Fitters plug in two wrist motors through an opening in the underside of a robot's forearm, and the opening then has to be shut against dust and splashed water. It measures 260 x 150 mm and lies in a milled recess of 304 x 194 mm with 62 mm corners, facing the floor unless the forearm is rolled over. From its centre, M5 threads lie at (±104, ±78), (0, ±84) and (±140, 0) mm; a rubber gasket 1 mm thick goes between. Any water that condenses or leaks inside must be able to get out. The motors and their plugs are themselves IP67. It carries no load but the gasket's pressure and comes off for service. 300 a year.

A flat lid is enough, so it is laser-cut from mild steel and painted; a cast or pressed one would need a tool and gain nothing.

I make it 300 x 190 mm with 60 mm corners, which leaves 2 mm all round in the recess, enough to drop in without prying. Outside the opening that gives a 20 mm band for the gasket.

The screws are up to 104 mm apart, and the lid must press the rubber between them too. I choose 3 mm sheet for that; how evenly it seals is to be tested. At about 1.3 kg, one hand can hold it up while the first screw goes in.

A 5 mm hole in the middle lets water drain. While it faces the floor, splashes from above and the side don't reach it directly. With the forearm rolled over it lies open to them, so that is to be tested. Some dust can get in by the hole too, so the lid isn't dust-tight; the motors and their plugs are, and it does them no harm.

CAD program (FreeCAD, mm):

```python
"""Hatch cover."""

import math

import FreeCAD as App
import Part
from FreeCAD import Vector

UP = Vector(0, 0, 1)


def corners(u, v):
    return [(u, v), (-u, v), (-u, -v), (u, -v)]


CLEAR = {3: 3.4, 4: 4.5, 5: 5.5, 6: 6.6, 8: 9, 10: 11, 12: 13.5, 16: 17.5}

HATCH = (300, 190)
HATCH_SCREWS = [*corners(104, 78), (0, 84), (0, -84), (-140, 0), (140, 0)]


def disc(d, x=0, y=0):
    return Part.Face(Part.Wire(Part.Circle(Vector(x, y, 0), UP, d / 2).toShape()))


def pierced(face, d, spots):
    return face.cut([disc(d, *spot) for spot in spots]).Faces[0]


def rounded_rectangle(length, width, radius):
    arcs = [
        Part.ArcOfCircle(
            Part.Circle(Vector(x, y, 0), UP, radius),
            math.radians(90 * i),
            math.radians(90 * (i + 1)),
        )
        for i, (x, y) in enumerate(corners(length / 2 - radius, width / 2 - radius))
    ]
    edges = []
    for arc, following in zip(arcs, arcs[1:] + arcs[:1]):
        edges.append(arc.toShape())
        edges.append(Part.LineSegment(arc.EndPoint, following.StartPoint).toShape())
    return Part.Face(Part.Wire(edges))


def hatch_outline():
    """With a weep hole in its middle."""
    outline = pierced(rounded_rectangle(*HATCH, 60), 5, [(0, 0)])
    return pierced(outline, CLEAR[5], HATCH_SCREWS)


LID_THICK = 3


def make_hatch_cover():
    return hatch_outline().extrude(UP * LID_THICK)


result = make_hatch_cover()
Part.show(result)
```
